Technicians must be able to draw an instrument's main board out of the back, with its sockets attached. Design what carries it.

Datum: underside of the deck above, inner face of the rear wall, and the centre line of the opening.

- Opening in the rear wall: 103 wide, down to 56.5 below the deck.
- Board: 100 × 180 × 1.6, underside 46 below the deck; M3 holes at ±44, 29 and 177 from the wall.
- Sockets face backward, just inside the wall. Centres: 3.5 mm jack at −39.5, power jack (M8) at −26.5, nine-pin D at +3.5, all 38 below the deck; USB B at +31, 38.8 below.
- The deck has two 4.5 holes at ±39, 15 from the wall, reached from above.
- At the far end a fixed upright, 190 to 192 from the wall, has a slot 61 × 2.4 centred 55 below the deck.
- Plugs are pushed in with up to 50 N.

Everything hangs between the deck's two holes and the slot at the far end, so the tray is a drawer: a floor, an upright end for the sockets and two tabs under the deck. It is 2 mm aluminium 5052, laser-cut so that all the socket openings come in one pass, then bent.

At 100 wide it passes the 103 opening with 1.5 at each side. The tabs are 22 wide and carry clinched M4 nuts, so the screws go in from above. A tongue 60 wide sits in the slot and needs no screw. Its 8 mm chamfers guide it sideways only. In height it has just 0.2 above and below, and a tray resting on the opening's lower edge lies 0.5 too low, so the technician has to lift it, hold it level and feel for the slot.

A plug's 50 N acts up to 38 below the tabs. Even if the tab nearest the socket took that moment alone, the stress at its nut hole would be 50 × 38 / (16.6 × 2²/6) = 172 MPa, still below the sheet's yield of about 190. Four pressed-in standoffs hold the board 8 mm clear of the floor.

The model, in FreeCAD:

```python
"""Board tray, where it sits in the instrument.

The opening's centre line is at x = -104, the rear wall's inner face at y = 4
and the deck's underside at z = 188; y runs inward from the wall, z up.
"""

import math

import FreeCAD as App
import Part
from FreeCAD import Vector

T = 2  # sheet; bends have an inside radius of one thickness
BEND = 2 * T
BACK = 2
INSIDE = BACK + T
BAY_Z = 186
CLINCH = {4: (5.4, 7.9), 5: (6.4, 8.7)}  # shank, body
STANDOFF = 4.2
DECK = BAY_Z + 2 * T
RACK_SCREWS = [(-143, 19), (-65, 19)]
RACK_X, RACK_W, RACK_Z, RACK_END, TONGUE = -104, 100, 132, 196, 60  # the board tray is a drawer behind the rear panel
BOARD = (100, 180)
BOARD_Y = 7
BOARD_HOLES = [(RACK_X + x, BOARD_Y + y) for x in (-44, 44) for y in (26, BOARD[1] - 6)]
AUX_JACK, DC_JACK, DSUB, USB = (-143.5, 150), (-130.5, 150), (-100.5, 150), (-73, 149.2)
DSUB_PITCH = 25


def strip(x, points, width):
    """Bent sheet, by the corners of its middle line."""
    (y, start), (_, z), (end, _) = points  # along the back, then out in y
    side = 1 if start > z else -1

    def bend(r):
        return [Vector(x,
                       y + 1.5 * T - r * math.cos(math.radians(a)),
                       z + side * (1.5 * T - r * math.sin(math.radians(a))))
                for a in (0, 45, 90)]

    inner, outer = bend(T), bend(2 * T)
    back_in, back_out = Vector(x, y + T / 2, start), Vector(x, y - T / 2, start)
    end_in, end_out = Vector(x, end, z + side * T / 2), Vector(x, end, z - side * T / 2)
    profile = [
        Part.LineSegment(back_in, inner[0]),
        Part.Arc(*inner),
        Part.LineSegment(inner[2], end_in),
        Part.LineSegment(end_in, end_out),
        Part.LineSegment(end_out, outer[2]),
        Part.Arc(outer[2], outer[1], outer[0]),
        Part.LineSegment(outer[0], back_out),
        Part.LineSegment(back_out, back_in),
    ]
    wire = Part.Wire([g.toShape() for g in profile])
    return Part.Face(wire).extrude(Vector(width, 0, 0))


def bores(places, d, depth):
    """Cutters for holes, each down from a place on the surface."""
    return [Part.makeCylinder(d / 2, depth, p, Vector(0, 0, -1)) for p in places]


def window(centre, width, height):
    """Cutter for a rectangular opening in the back."""
    x, z = centre
    return Part.makeBox(width, T, height, Vector(x - width / 2, INSIDE, z - height / 2))


def slot(centre, pitch, height):
    """Cutter for a slot in the back, by the distance between its end centres."""
    x, z = centre
    a, r = pitch / 2, height / 2

    def at(dx, dz):
        return Vector(x + dx, INSIDE, z + dz)

    profile = [
        Part.LineSegment(at(-a, -r), at(a, -r)),
        Part.Arc(at(a, -r), at(a + r, 0), at(a, r)),
        Part.LineSegment(at(a, r), at(-a, r)),
        Part.Arc(at(-a, r), at(-a - r, 0), at(-a, -r)),
    ]
    wire = Part.Wire([g.toShape() for g in profile])
    return Part.Face(wire).extrude(Vector(0, T, 0))


y, z, top, end = INSIDE + T / 2, RACK_Z + T / 2, DECK - 1.5 * T, RACK_END - BEND
tray = strip(RACK_X - RACK_W / 2, [(y, 178), (y, z), (end, z)], RACK_W)
tabs = [strip(x - 11, [(y, 170), (y, top), (screw_y + 8, top)], 22) for x, screw_y in RACK_SCREWS]

outline = [
    (-TONGUE / 2, 0),
    (TONGUE / 2, 0),
    (TONGUE / 2, 14 - 8),
    (TONGUE / 2 - 8, 14),
    (-TONGUE / 2 + 8, 14),
    (-TONGUE / 2, 14 - 8),
    (-TONGUE / 2, 0),
]
tongue = Part.Face(Part.makePolygon([Vector(RACK_X + dx, end + dy, RACK_Z) for dx, dy in outline]))
tray = tray.fuse(tabs + [tongue.extrude(Vector(0, 0, T))]).removeSplitter()

cutters = []
for (jack_x, jack_z), d in [(AUX_JACK, 6.2), (DC_JACK, 8.2)]:
    cutters.append(Part.makeCylinder(d / 2, T, Vector(jack_x, INSIDE, jack_z), Vector(0, 1, 0)))
# DE-9, mounted from behind
shell = window(DSUB, 20.5, 11.4)
cutters.append(shell.makeFillet(3.4, [e for e in shell.Edges if abs(e.Length - T) < 1e-6]))
cutters.append(slot(DSUB, DSUB_PITCH, 3.1))
cutters.append(window(USB, 12.8, 12))  # USB type B
cutters += bores([Vector(hx, hy, RACK_Z + T) for hx, hy in BOARD_HOLES], STANDOFF, T)
cutters += bores([Vector(hx, hy, DECK - T) for hx, hy in RACK_SCREWS], CLINCH[4][0], T)

result = tray.cut(cutters).removeSplitter()
Part.show(result)
```
